- This is the shoulder body of a robot arm. It joins a vertical turning axis to a horizontal one; the datum is where the two cross.
- Lower mouth: faces down, 165 mm below the datum. It takes a 114 mm sleeve, 30 mm deep, bonded.
- Side mouth: its plane lies 7 mm behind the vertical axis. It takes a 114 mm sleeve, 20 mm deep, bonded.
- Both mouths are 118 mm across outside, to suit the light rings beside them.
- A drive 92 mm across reaches 57 mm into the side mouth. Plugs and cable bends need 25 mm behind it, and cables come up from the lower mouth.
- The next link starts 15 mm in front of the vertical axis and swings 120° either way past the open side.
- Loads: 157 N m bending at peak, 650 N m in a stop strike.
- The drive's heat must leave through this body.
- Forty a year; visible, handled by people, indoors.

The space asks for a closed, curved hollow that leans back from the swinging link and ends in a bulb round the drive. No cutter reaches that inside in one piece. Investment casting in A356 round a soluble core does, and aluminium conducts the heat away.

The basic wall is 1.5 mm. The narrowest section is about 86 by 108 mm, so a 650 N m twist gives 650,000 / (2 × π × 43 × 54 × 1.5) = 30 MPa. Bending concentrates at the inside of the bend, where the wall grows to 6.5 mm and fades toward the back.

Cast mouths are not true enough for the axes. Both are cast with stock and milled to 114.4 mm, leaving 0.2 mm of glue round each sleeve and about 1.8 mm of wall at the mouth. The seats are 32 and 22 mm deep, with a 2 mm corner radius. Where the skin leans away from a seat, the wall is thickened inward to back the sleeve, except at the inside of the bend by the side mouth, where the seat is shorter than the sleeve. In a strike the shorter bond sees little more than 1.6 MPa.

The model, in build123d:

```python
"""Link 1."""

import math
from build123d import *

SPAN = (104, 176, 165, 220, 138, 214, 125)  # floor, base ring, shoulder, upper arm ring, elbow, forearm ring, wrist, last ring
RING_OFFSET = {1: 4, 3: -14, 5: -14}  # of each pitch ring from the arm's centre line, along its drive
LINK_ROWS = {
    1: [(62, -118, -60, -116, 60), (49, -88, -62, -99, 54), (-2, -78, -79, -65, 53), (-18, -71, -105, -27, 57), (-19, -64, -104, 23, 59), (-16, -60, -82, 52, 59), (-12, -59, -48, 61, 59)],
    2: [(50, -109, -59, -120, 51), (35, -82, -75, -98, 44), (0, -82, -87, -73, 47), (-25, -72, -108, -30, 51), (-27, -64, -105, 24, 56), (-24, -60, -81, 56, 60), (-20, -59, -49, 62, 59)],
    3: [(57, -153, -61, -161, 49), (7, -135, -69, -102, 44), (-17, -87, -84, -51, 44), (-34, -64, -101, 1, 47), (-36, -54, -90, 41, 48), (-32, -49, -57, 52, 49)],
    4: [(43, -89, -42, -102, 43), (30, -72, -44, -79, 40), (3, -66, -50, -54, 40), (-8, -60, -64, -21, 41), (-8, -52, -76, 15, 47), (-3, -49, -65, 41, 49), (-1, -49, -38, 53, 49)],
    5: [(47, -142, -58, -156, 44), (18, -113, -76, -100, 40), (-13, -73, -87, -48, 39), (-33, -58, -91, -1, 41), (-34, -47, -82, 30, 43), (-30, -42, -57, 43, 42)],
    6: [(44, -76, -47, -87, 43), (36, -55, -52, -74, 43), (14, -56, -55, -65, 43), (-4, -55, -69, -42, 43), (-7, -47, -77, -2, 43), (-3, -42, -55, 32, 43), (1, -42, -31, 44, 42)],
}
LINK_LEADS = {1: (7, 21, 3, 12), 2: (13, 9, 3, 7), 3: (24, 10, 4, 8), 4: (19, 8, 3, 7), 5: (26, 15, 4, 13), 6: (12, 11, 3, 12)}
LINK_WALL = 1.5
PAD = {1: 5, 2: 5, 3: 3.5, 4: 3, 5: 1.5, 6: 1}  # more wall at the throat of the bend
PAD_FADE = 6  # how fast it runs out toward the back
WALLS = [(0.9, 0), (0.7, 0), (0, 0), (0, 0.3), (0, 0.8), (0, 1), (0, 1), (0.1, 1), (0.9, 0.4), (0.9, 0)]
SEAT_WALL, SEAT_CORNER = 1.8, 2  # round an insert's seat, and the radius at its end
SEAT_STOCK, SEAT_RUN = 0.6, 14  # the wall is cast so much proud of a seat, and thins out over this length behind it
GLUE_GAP, BOND = 0.2, 20  # play and overlap of the inserts, which are bonded in a jig with gap-filling epoxy
SECTIONS, ROUND = 49, 32  # sections along a link, points round each
CROWD = 0.6  # the sections stand so much closer at the mouths, where the skin must run true over the seats
SLIDE = 0.01  # off the drive's cable tube, g6: the inner ring of the bearing that centres the tube floats on it
SHAFT_STEP = 0.1  # the ends of the motor shaft are so much thinner than its seats, so that the bearings slip over them
SEAL_W, BOARD_T = 4, 1.6
SPRING_H = 1.2
LIP = 1.5
FLANGE_T = 4
HUB_H = 7
TUBE_WALL = 1
SPIGOT = 1.2
TUBE_BALL_W = 4
READER, READ_HEAD, AIR_GAP = (5, 5, 0.9), (4, 8, 2.1), 0.4  # of the output's and of the motor's encoder: radial, along the track, height
MOTOR_POLE = 2
MOTOR_RING_T = 1.4
BUS_D = 3
TIE_AT = 4.5
NECK_AT = 90
MOTOR_AT = 240
HALL_AT = 0
BRAKE_AT = 312
SENSOR_AT = 290
BUS_AT = 22
PLUGS = {"Power inlet": (12, 20, 5.3), "Power outlet": (10.6, 6, 16), "Wrist power outlet": (8.8, 4.4, 15), "Bus inlet": (9, 7, 5), "Bus outlet": (9, 4.2, 6), "Tool outlet": (9, 4.2, 6),
         "Motor plug": (11, 5.3, 21), "Hall plug": (8, 3, 6.3), "Sensor plug": (6, 3.4, 5.7), "Brake plug": (5, 3.4, 5.7), "Light plug": (5, 5, 3.4)}


class Drive:
    """One size of drive. z runs along the axis toward the output, from the mouth of the link that holds the motor."""

    def __init__(s, name, **sizes):
        s.name = name
        vars(s).update(sizes)
        s.seat = s.skin - 2 * SEAT_WALL
        s.sleeve = s.seat - 2 * GLUE_GAP
        s.pilot = s.stator + 7
        s.rim = s.pilot / 2 + 0.7
        s.lip = s.ledge / 2 - LIP
        s.board = s.pilot - 2
        s.hub_seat = s.shaft_bore + 0.3
        s.tube = s.bore + 2 * TUBE_WALL
        s.journal = s.tube - SLIDE
        s.shaft_end = s.shaft - SHAFT_STEP
        s.block_pcd = s.rim + s.lip
        s.overhang = (s.motor_l - s.stack) / 2
        # toward the output
        s.z_radial = s.z_gear / 2
        s.z_cam = s.z_gear + 2.5
        s.z_inner = s.z_gear + s.spline_w
        s.z_outer = s.z_inner + 1.5
        s.z_dog = s.z_outer - s.dog_ear - s.screw
        s.z_flex = s.z_outer + s.roller_w
        s.z_flange = s.z_flex + s.flex_t
        s.z_diaphragm = s.z_flange - SPIGOT
        s.z_insert = s.z_flange + FLANGE_T
        s.z_insert_end = s.z_insert + 2 * s.screw + 0.5
        s.z_hub = s.z_insert + HUB_H
        # toward the board
        s.z_wall = s.z_gear - SEAL_W - 1 - s.ball_w
        s.z_stack = s.z_wall - 1 - s.overhang
        s.z_shield = s.z_stack - s.stack - s.overhang - 1
        s.z_brake = s.z_shield - s.ball_w - SPRING_H - 1.3
        s.z_shield_screw = (s.z_shield + s.z_brake) / 2
        s.z_end = s.z_brake - 1
        s.z_board = s.z_brake - s.pillar
        s.z_track = s.z_board + READER[2] + AIR_GAP
        s.z_tube = s.z_track + 0.7
        s.z_rear = s.z_board + READ_HEAD[2] + AIR_GAP + MOTOR_RING_T
        s.z_tail = s.z_rear + 1
        s.z_journal = s.z_rear + TUBE_BALL_W + 1
        s.seats = (s.z_shield - s.ball_w - 0.5, s.z_shield), (s.z_wall, s.z_wall + s.ball_w + 0.5)  # of the motor's bearings on the shaft
        s.z_back = s.z_board - BOARD_T
        # screw circles; the radial screws stand in groups, so that a driver passes the links' necks
        s.radials = [s.group_at + 2 * k * 360 / s.n + angle for k in range(s.n // 2) for angle in s.group]
        s.spline_at = NECK_AT + 180 / s.n
        s.spline_grip = s.spline_screw - 1.6 * s.screw
        s.lead_r = s.rear_pcd / 2
        s.sensor_r = (s.teeth_d + s.race) / 4
        s.notch_r = s.ledge / 2 - 0.8
        # places of the cables in the bore, and of connectors, readers and ties on the board: x, y, turn
        s.lanes = {"Power": (0, -0.23 * s.bore), "Bus": (0, 0.25 * s.bore), "Sensor": (0.34 * s.bore, -0.14 * s.bore)}
        r = s.board / 2 - 5.5
        s.back_plugs = {"Power inlet": (-s.inlet_x, s.inlet_y - PLUGS["Power inlet"][1] / 2, 0), "Bus inlet": (s.inlet_x - 2, s.inlet_y - PLUGS["Bus inlet"][1] / 2, 0),
                        s.outlet: (0, s.outlet_y, 180), "Bus outlet": (*polar(r, BUS_AT), BUS_AT + 90), "Sensor plug": (*polar(r, SENSOR_AT), SENSOR_AT + 90),
                        "Light plug": (r - 2, 0, -90)}  # on the back, so that its lead goes through the pilot bore ahead of the board
        s.front_plugs = {name: (*polar(s.lead_r, at), at + 90) for name, at in (("Motor plug", MOTOR_AT), ("Hall plug", HALL_AT), ("Brake plug", BRAKE_AT))}
        s.reader, s.read_head = (0, s.nonius_r), (s.poles * MOTOR_POLE / 2 / math.pi, 0)
        s.ties = {lane: (s.back_plugs[f"{lane} inlet"][0], s.inlet_y + TIE_AT, d) for lane, d in (("Power", s.inlet_d), ("Bus", BUS_D))}  # x, y, cable


def polar(r, angle):
    return r * math.cos(math.radians(angle)), r * math.sin(math.radians(angle))


LARGE = Drive(
    "Large", skin=118, band=22, ledge=109, z_ledge=14, bonded=30, z_gear=9, bore=18, power_d=4.5, core_d=1.7, phase_d=4,
    n=8, group_at=44, group=(-5, 5), screw=4, fine=3, radial_screw=12, spline_screw=30, output_screw=30, dog_screw=35, cam_screw=12,
    pin=4, dowel=35, dog_dowel=14, index=5, dog_ear=2, mesh=3, block_at=175, block_arc=36,
    size=25, teeth_d=63.5, spline_w=10, spline_pcd=77, cam_pcd=29, flex_t=3, rated=67, peak=157,  # strain wave gear
    gear=110, race=89.5, roller=4, roller_w=16, output_pcd=102, o_ring=91, spline_ring=68,  # crossed roller bearing
    stator=85, stack=13, motor_l=24, stator_bore=63, rotor_bore=51, stator_rim=2.2, motor_nm=1.4, amps=9.2,
    shaft=40, shaft_bore=37, ball_d=50, ball_w=6, ball_name=6708, waves=8, preload=100, tube_seal=35, tube_ball=27, tube_ball_name=6704, hub_press=0.04,
    nonius=34, nonius_pole=1.5, nonius_r=13.48, chip="iC-MU150", motor_ring=49.5, poles=72,  # encoders
    brake_d=69, brake_l=13, brake_nm=1.2, rear_pcd=76, pillar=19, inlet_x=24, inlet_y=16, inlet_d=4.5, outlet="Power outlet", outlet_y=24,
    grams=dict(spline=215, flex=140, cam=175, inner=290, outer=400, stack=164, windings=171, rotor=120, ball=11, tube_ball=5.9, brake=255, disc=22, ring=8, motor_ring=3))
MEDIUM = Drive(
    "Medium", skin=97, band=20, ledge=84, z_ledge=12, bonded=BOND, z_gear=8, bore=13, power_d=4, core_d=1.5, phase_d=3.4,
    n=8, group_at=45, group=(-11, 0, 11), screw=3, fine=2.5, radial_screw=10, spline_screw=22, output_screw=25, dog_screw=30, cam_screw=8,
    pin=3, dowel=30, dog_dowel=12, index=4, dog_ear=1.5, mesh=2, block_at=175, block_arc=28,
    size=17, teeth_d=43.2, spline_w=6.5, spline_pcd=54, cam_pcd=21.5, flex_t=2.5, rated=31, peak=70,  # the high-torque series
    gear=80, race=64, roller=3, roller_w=13, output_pcd=74, o_ring=66, spline_ring=46,
    stator=60, stack=10, motor_l=19, stator_bore=43, rotor_bore=33, stator_rim=1.8, motor_nm=0.5, amps=5.5,
    shaft=30, shaft_bore=27, ball_d=37, ball_w=4, ball_name=6706, waves=6, preload=70, tube_seal=26, tube_ball=21, tube_ball_name=6702, hub_press=0.03,
    nonius=29, nonius_pole=1.28, nonius_r=11.24, chip="iC-MU", motor_ring=44.5, poles=64,
    brake_d=48, brake_l=10, brake_nm=0.5, rear_pcd=54, pillar=16, inlet_x=16, inlet_y=17, inlet_d=4.5, outlet="Power outlet", outlet_y=18,
    grams=dict(spline=65, flex=55, cam=50, inner=135, outer=185, stack=68, windings=72, rotor=54, ball=4, tube_ball=3.6, brake=85, disc=9, ring=5, motor_ring=2.6))
SMALL = Drive(
    "Small", skin=84, band=16, ledge=74, z_ledge=12, bonded=BOND, z_gear=8, bore=10, power_d=3.5, core_d=1.3, phase_d=3,
    n=6, group_at=30, group=(-6.5, 6.5), screw=3, fine=2.5, radial_screw=10, spline_screw=22, output_screw=25, dog_screw=30, cam_screw=8,
    pin=3, dowel=30, dog_dowel=12, index=4, dog_ear=1.5, mesh=2, block_at=225, block_arc=36,
    size=14, teeth_d=35.6, spline_w=6, spline_pcd=44, cam_pcd=18.5, flex_t=2.5, rated=10, peak=36,  # the high-torque series
    gear=70, race=54, roller=3, roller_w=12.5, output_pcd=64, o_ring=56, spline_ring=37,
    stator=50, stack=8, motor_l=16, stator_bore=35, rotor_bore=26, stator_rim=1.6, motor_nm=0.25, amps=3.4,
    shaft=25, shaft_bore=22.2, ball_d=32, ball_w=4, ball_name=6705, waves=5, preload=50, tube_seal=22, tube_ball=18, tube_ball_name=6701, hub_press=0.03,
    nonius=29, nonius_pole=1.28, nonius_r=11.24, chip="iC-MU", motor_ring=38, poles=54,
    brake_d=39, brake_l=9, brake_nm=0.2, rear_pcd=45, pillar=15, inlet_x=13.5, inlet_y=14, inlet_d=4, outlet="Wrist power outlet", outlet_y=16,
    grams=dict(spline=43, flex=43, cam=30, inner=95, outer=150, stack=40, windings=45, rotor=33, ball=3.5, tube_ball=3.1, brake=48, disc=6, ring=5, motor_ring=2.2))
DRIVES = (LARGE, LARGE, MEDIUM, MEDIUM, SMALL, SMALL, SMALL)
DOWN = (Align.CENTER, Align.CENTER, Align.MAX)


def blend(rows):
    """Sections along the cubic B-spline that the rows steer."""
    spans = len(rows) - 3
    knots, sections = [0, 0, 0, *range(spans + 1), spans, spans, spans], []
    for i in range(SECTIONS):
        share = i / (SECTIONS - 1)
        t = spans * (share - CROWD * math.sin(math.tau * share) / math.tau)
        k = min(int(t), spans - 1)
        near = rows[k:k + 4]
        for level in (1, 2, 3):
            shares = [(t - knots[k + j + level]) / (knots[k + j + 4] - knots[k + j + level]) for j in range(4 - level)]
            near = [[a + (b - a) * share for a, b in zip(near[j], near[j + 1])] for j, share in enumerate(shares)]
        sections.append(near[0])
    return sections


def oval(x0, z0, x1, z1, half):
    """Points round a section, starting at the throat."""
    middle, along = Vector((x0 + x1) / 2, 0, (z0 + z1) / 2), Vector((x0 - x1) / 2, 0, (z0 - z1) / 2)
    return [middle + along * math.cos(k * math.tau / ROUND) + Vector(0, half, 0) * math.sin(k * math.tau / ROUND) for k in range(ROUND)]


def hollow(ovals, walls):
    """The same sections, one wall further in; the pad fades from the throat to the back."""
    inner = []
    for i, (points, (wall, pad)) in enumerate(zip(ovals, walls)):
        onward = [Vector(0, 0, 1)] * ROUND if i == 0 else [Vector(1, 0, 0)] * ROUND if i == SECTIONS - 1 else [b - a for a, b in zip(ovals[i - 1], ovals[i + 1])]
        inner.append([p + onward[k].cross(points[(k + 1) % ROUND] - points[k - 1]).normalized() * (wall + pad * math.cos(k * math.pi / ROUND) ** PAD_FADE)
                      for k, p in enumerate(points)])
    return inner


def backed(points, place, s, depth, shares):
    """A section of the hollow, drawn in where the skin leans away from a seat, so that the wall backs the bonded sleeve to its end."""
    out, drawn = place.z_axis.direction, []
    for p, share in zip(points, shares):
        behind = (place.position - p).dot(out)
        spoke = p - place.position + out * behind
        run = min(max(behind - depth + SEAT_CORNER, 0) / SEAT_RUN, 1)
        drawn.append(p - spoke.normalized() * max(spoke.length - s.seat / 2 + SEAT_STOCK, 0) * share * math.cos(run * math.pi / 2) ** 2)
    return drawn


def hoop(points):
    """A closed curve through the points, in four quarters."""
    points, n = points + points[:2], ROUND // 4
    ways = [(points[k + 1] - points[(k - 1) % ROUND]) * (math.pi / ROUND / math.sin(math.tau / ROUND)) for k in range(ROUND + 1)]
    return Wire([Edge.make_spline(points[k:k + n + 1], [ways[k], ways[k + n]], parameters=list(range(n + 1)), scale=False) for k in range(0, ROUND, n)])


def link_mouths(k):
    """Link k lies between J(k) and J(k + 1). For its roll mouth and its pitch mouth: a place that looks out, the drive, and the depth of the seat."""
    roll, pitch = (k - 1, k) if k % 2 else (k, k - 1)
    a, b = DRIVES[roll], DRIVES[pitch]
    x = (RING_OFFSET[pitch] if k % 2 else -RING_OFFSET[pitch]) - b.band / 2
    return [(Pos(0, 0, a.band / 2 - SPAN[k]) * Rot(180, 0, 0), a, (a.bonded if k % 2 else BOND) + SEAT_CORNER),
            (Pos(x, 0, 0) * Rot(0, 90, 0), b, (BOND if k % 2 else b.bonded) + SEAT_CORNER)]


def link_hoops(k):
    """The sections of the skin, and those of the hollow."""
    (roll, a, _), (pitch, b, _) = mouths = link_mouths(k)
    r, z, big, x, lead = a.skin / 2, roll.position.Z, b.skin / 2, pitch.position.X, LINK_LEADS[k]
    rows = [(r, z, -r, z, r), (r, z + lead[0], -r, z + lead[1], r), *LINK_ROWS[k], (x - lead[2], -big, x - lead[3], big, big), (x, -big, x, big, big)]
    outer = [oval(*row) for row in blend(rows)]
    inner = hollow(outer, blend([(LINK_WALL + more, share * PAD[k]) for more, share in WALLS]))
    third, back = SECTIONS // 3, [min(1, 2 * math.sin(i * math.pi / ROUND) ** 4) for i in range(ROUND)]  # the throat of a pitch mouth is shorter than its seat
    inner[:third] = [backed(points, *mouths[0], [1] * ROUND) for points in inner[:third]]
    inner[-third:] = [backed(points, *mouths[1], back) for points in inner[-third:]]
    return [hoop(points) for points in outer], [hoop(points) for points in inner]


def link_seat(s, depth):
    with BuildPart() as seat:
        Cylinder(s.seat / 2, depth, align=DOWN)
        fillet(seat.edges().sort_by(Axis.Z)[0], SEAT_CORNER)
    return seat.part


k = 1

outer, inner = link_hoops(k)
with BuildPart() as link:
    loft([Face(wire) for wire in outer])
    for place, s, depth in link_mouths(k):  # seats of the two inserts
        with Locations(place):
            add(link_seat(s, depth), mode=Mode.SUBTRACT)
    add(Solid.make_loft(inner), mode=Mode.SUBTRACT)

result = link.part
```
